Inside each shoulder of a robot this part turns with the arm's shaft and ends its swing of 105°, first at a switch and then at a stop; 22 are needed a year. The shaft is 22 mm thick with a flat 8.6 mm from its axis; the swing's middle lies 127.5° round from that flat, and the part turns in a 43 mm bore, from which it reaches out through the lower half of the wall, in a slot 6 mm wide along the shaft. Rubber-covered posts of 12 mm stand 40 mm from the axis, 77.1° to either side of the middle, and must be met at 53.5° with up to 8 N m; the switches' leaves lie at 54 mm, 4.2 mm from the part's centre line at 52.5°, and their cases begin at 44 mm, 10 mm from that line.

Two targets at different radii give two widths. The posts must be met at 53.5°: 40 × sin 23.6° − 6 = 10 mm from the centre line, so the root is 20 wide. It ends at 42, short of the switch cases at 44. A tip 10 wide runs on to 58 and, with no play on the shaft, presses each leaf by 0.8 at the end of the range, before the root reaches its post.

The torque comes in through a D-shaped hole, 22.2 with its flat at 8.7. At 8 N m half the flat carries about 1,750 N on 27 mm², or 64 MPa on average. That calls for steel, and mild steel S235 at 4 mm bears it. In the 6 mm slot it leaves 1 on each side. A disc of 36 surrounds the hole, with fillets of 5 into the root.

Left loose, the part has too much play: 0.1 at the flat and 0.1 opposite let it lag the shaft by up to 1.7°, which is 1.6 at the leaves. A switch can then still be free at 52.5°, and the arm can run to 55.2° before its post holds it. So the part is bonded to the shaft with gap-filling retaining compound, and with activator, since the compound cures slowly on zinc. Before it sets, the part is rocked to both ends of its play and held halfway. At 8 N m the round of the joint, 217 mm² at a radius of 11, carries about 3.4 MPa, and such compounds hold over 10. Should the bond ever let go, the flat still turns the part, but the play is back. The bond also keeps the shaft in its bore, as the part can't leave the slot endways; to free it, the joint must be heated to about 250 °C.

The part is flat, so a laser cuts it whole; then it is zinc plated.

The model, in build123d:

```python
"""Stop lever."""

import math
from build123d import *

def polar(r, angle):
    return (r * math.cos(math.radians(angle)), r * math.sin(math.radians(angle)))


PLATE_T = 4
SHOULDER_RANGE = (-15, 90)
SHAFT_D = 17
SHAFT_WAIST_D = 22
LEVER_FLAT = 2.4
LEVER_L = 58
LEVER_W = 10
LEVER_ROOT = (42, 20)
ARM_HUB_D = 40
CUT = Mode.SUBTRACT


def holes(d, spots=((0, 0),)):
    with Locations(*spots):
        Circle(d / 2, mode=CUT)


LEVER_ANGLE = 90 + sum(SHOULDER_RANGE) / 2  # from the flat: it hangs straight down in the middle of the swing

with BuildPart() as p:
    with BuildSketch() as plan:
        Circle(ARM_HUB_D / 2 - 2)
        for length, width in (LEVER_ROOT, (LEVER_L, LEVER_W)):  # the root meets the stops, the tip the switches
            with Locations(polar(length / 2, LEVER_ANGLE)):
                RectangleRounded(length, width, 2, rotation=LEVER_ANGLE)
        fillet([v for v in plan.vertices() if abs(Vector(v).length - (ARM_HUB_D / 2 - 2)) < 0.01 and v.Y > 1], 5)
        holes(SHAFT_WAIST_D + 0.2)  # retaining compound fills the play, here and at the flat
        with Locations((SHAFT_WAIST_D / 2 + 0.1, 0)):
            Rectangle(2 * LEVER_FLAT, SHAFT_D)
    extrude(amount=PLATE_T)

result = p.part
```
